A robot's rods are held on their ball joints by springs. Each spring hooks onto a plastic bush, and this pin carries the bush on the rod's end fitting. Heights are from the floor of the pin's seat.

- Seat: an M4 thread at the bottom of a counterbore 5.1 mm wide and 1.5 mm deep. A second pin enters the same thread from the other side, its floor 17 mm away.
- Bush: bore 5.2 mm, from 1.6 to 12.8 mm; above that a recess 7.4 mm wide and 0.7 mm deep. It must turn freely, with little end play, and must not come off.
- Load: 63 N sideways at 9 mm, 86 N while the spring is hooked on.
- Tightened from the outer end; the pin stands in the open, is wiped with a damp cloth and must not rust.
- 7,200 a year.

At 7,200 a year a small headed pin suits cold heading with a rolled thread, and 304 stainless needs no coating.

It is a shoulder screw. The 5 mm shank is 13 mm long from its seat, so the head stops 0.2 mm above the bush's recess floor. With the 0.1 mm under the bush, that gives 0.3 mm of end play however hard the pin is tightened. The 7 mm head fits the 7.4 mm recess.

The threaded end is 6 mm long; two of them leave 5 mm between their ends in the shared hole. A relief of 3.1 × 1.4 mm lets the shoulder seat fully. It is the weakest section: at its lower end, 1.4 mm under the floor, 86 N × 10.4 mm would give 306 MPa if it took all the bending. The tightened shoulder on its floor shares that load, and cold-worked 304 yields higher.

The domed head has a 2.5 mm hexagon socket, 2 mm deep.

CAD program (build123d, mm):

```python
"""Spring pin. A shoulder screw; origin at its shoulder, z toward the head."""

from build123d import *

LEAD = 0.5
PIN_D = 5
PIN_L = 13
PIN_M = 4
PIN_THREAD = 6
PIN_HEAD = (7, 2)
PIN_NECK, PIN_SOCKET, PIN_FLAT = (3.1, 1.4), (2.5, 2), 3.2  # the thread's relief; hexagon socket; top of the domed head


def pin_dome():
    """The curve of a spring pin's head, from its rim to the flat round its socket."""
    with BuildLine() as dome:
        RadiusArc((PIN_HEAD[0] / 2, PIN_L + LEAD), (PIN_FLAT / 2, PIN_L + PIN_HEAD[1]), -PIN_HEAD[0] / 2)
    return dome.edge()


high = PIN_L + PIN_HEAD[1]
with BuildPart() as pin:
    with BuildSketch(Plane.XZ):
        with BuildLine():
            add(dome := pin_dome())
            Polyline(dome @ 1, (0, high), (0, -PIN_THREAD), (PIN_M / 2 - 0.4, -PIN_THREAD), (PIN_M / 2, 0.4 - PIN_THREAD), (PIN_M / 2, -PIN_NECK[1]), (PIN_NECK[0] / 2, -PIN_NECK[1]),
                     (PIN_NECK[0] / 2, 0), (PIN_D / 2, 0), (PIN_D / 2, PIN_L), (PIN_HEAD[0] / 2, PIN_L), dome @ 0)
        make_face()
    revolve(axis=Axis.Z)
    with BuildSketch(Plane.XY.offset(high)):
        RegularPolygon(PIN_SOCKET[0] / 2, 6, major_radius=False)
    extrude(amount=-PIN_SOCKET[1], mode=Mode.SUBTRACT)

result = pin.part
```
